Each epoxy post insulator in a 38 kV breaker has an insert cast into either end, flush with the end face, to take the bolts; with six posts a breaker that comes to 3600 inserts a year. From the end face, four M12 bolts on a 76 mm circle reach in by 20 to 21 mm, and the resin round the insert is Ø128 for the first 46 mm, then narrows. In a 65 kA fault during closing, the most loaded bolt pulls with about 8 kN, and the inserts at the live end see 200 kV impulses against earth, at –30 to +40 °C.

A single block for all four bolts is stronger in the resin than four separate bushes, and it keeps their pitch true. It is a disc of Ø100 × 36 mm, which leaves 14 mm of resin round it and 6 mm of metal outside each bolt.

The M12 threads are 25 mm deep, so a bolt that reaches in 21 mm never runs out of thread. The core holes end at 28.5 mm, so the inner face stays closed and no resin gets in. With 20 mm engaged, 8 kN gives about 8000/(π × 12 × 20/2) = 21 MPa in the aluminium's threads.

The buried edge is rounded by 6 mm, because a sharp one would concentrate the field in the resin. A smooth rim would leave the pull to the resin's bond alone, so a groove 7 mm wide and 3 mm deep is turned into it, which the resin fills. It runs from 21 to 28 mm, past the bolts' ends, and leaves 3 mm of metal outside the empty threads there. Were all four bolts to pull with 8 kN, the resin in the groove would see 32000/(π × 100 × 7) = 15 MPa in shear and 32000/(π × (50² – 47²)) = 35 MPa in pressure; filled casting epoxy stands about 60 MPa in tension and over 100 MPa in compression. The groove's edges are rounded by 1 mm and lie behind the buried edge, which shields them; a knurl's points would be sharp. Twist is left to the bond: the 80 N·m that tightens a bolt asks for 80000/(π × 100 × 23 × 50) = 0.2 MPa of it at most.

Aluminium shrinks more nearly like epoxy than steel does, which spares the resin in the cold. The shape is round, so it is turned from a sawn slug, then drilled and tapped.

The part in build123d (millimetres):

```python
"""Post insert."""

import math
from build123d import *

X, Y, Z = Vector(1, 0, 0), Vector(0, 1, 0), Vector(0, 0, 1)


def polar(radius, angle):
    return Vector(radius, 0).rotate(Axis.Z, angle)


def circle(d, count=4, start=45):
    return [polar(d / 2, start + k * 360 / count) for k in range(count)]


COARSE = {4: 0.7, 5: 0.8, 6: 1, 8: 1.25, 10: 1.5, 12: 1.75, 16: 2}  # ISO 261 pitches
TAP_DRILL = {4: 3.3, 5: 4.2, 6: 5, 8: 6.8, 10: 8.5, 12: 10.2, 16: 14}
RUN_OUT = 2  # pitches of core hole under a blind thread
POST_CIRCLE = 76
INSERT_D, INSERT_H, INSERT_EDGE, INSERT_THREAD = 100, 36, 6, 25
INSERT_GROOVE = (21, 28, 3, 1)  # its start and end from the end face, past the bolts; depth, rounding


def at(point, z_dir=Z, x_dir=None):
    return Plane(point, x_dir or (Y if abs(z_dir.X) > 0.9 else X), z_dir).location


def outline(corners, plane=Plane.XY):
    """A polygon of corners (u, v) or (u, v, radius)."""
    with BuildSketch(plane) as shape:
        Polygon(*[corner[:2] for corner in corners], align=None)
        for radius in sorted({corner[2] for corner in corners if len(corner) > 2}):
            points = shape.vertices()
            fillet([min(points, key=lambda p: math.dist((p.X, p.Y), corner[:2])) for corner in corners if corner[2:] == (radius,)], radius)
    return shape.sketch


def drill(d, points, along=Z, depth=None):
    """Holes through all, or to a depth from the points."""
    with Locations(*[at(point, along) for point in points]):
        Hole(d / 2, depth)


def tap(d, points, along, depth):
    """Blind threads, with the core hole under them."""
    drill(d, points, along, depth)
    drill(TAP_DRILL[d], points, along, depth + RUN_OUT * COARSE[d])


def turn(corners):
    """A body of revolution about z from corners (radius, z) or (radius, z, rounding)."""
    revolve(outline(corners, Plane.XZ), Axis.Z)


def insert_rim(z, way):
    """A groove anchors the insert in the resin; its edges and the buried edge are round, to ease the field."""
    start, end, deep, r = INSERT_GROOVE
    rim, floor = INSERT_D / 2, INSERT_D / 2 - deep
    groove = [(rim, z + way * start, r), (floor, z + way * start, r), (floor, z + way * end, r), (rim, z + way * end, r)]
    return [(rim, z), *groove, (rim, z + way * INSERT_H, INSERT_EDGE), (0, z + way * INSERT_H)]


with BuildPart() as piece:
    turn([(0, 0), *insert_rim(0, 1)])
    tap(12, circle(POST_CIRCLE), Z, INSERT_THREAD)

result = piece.part
```
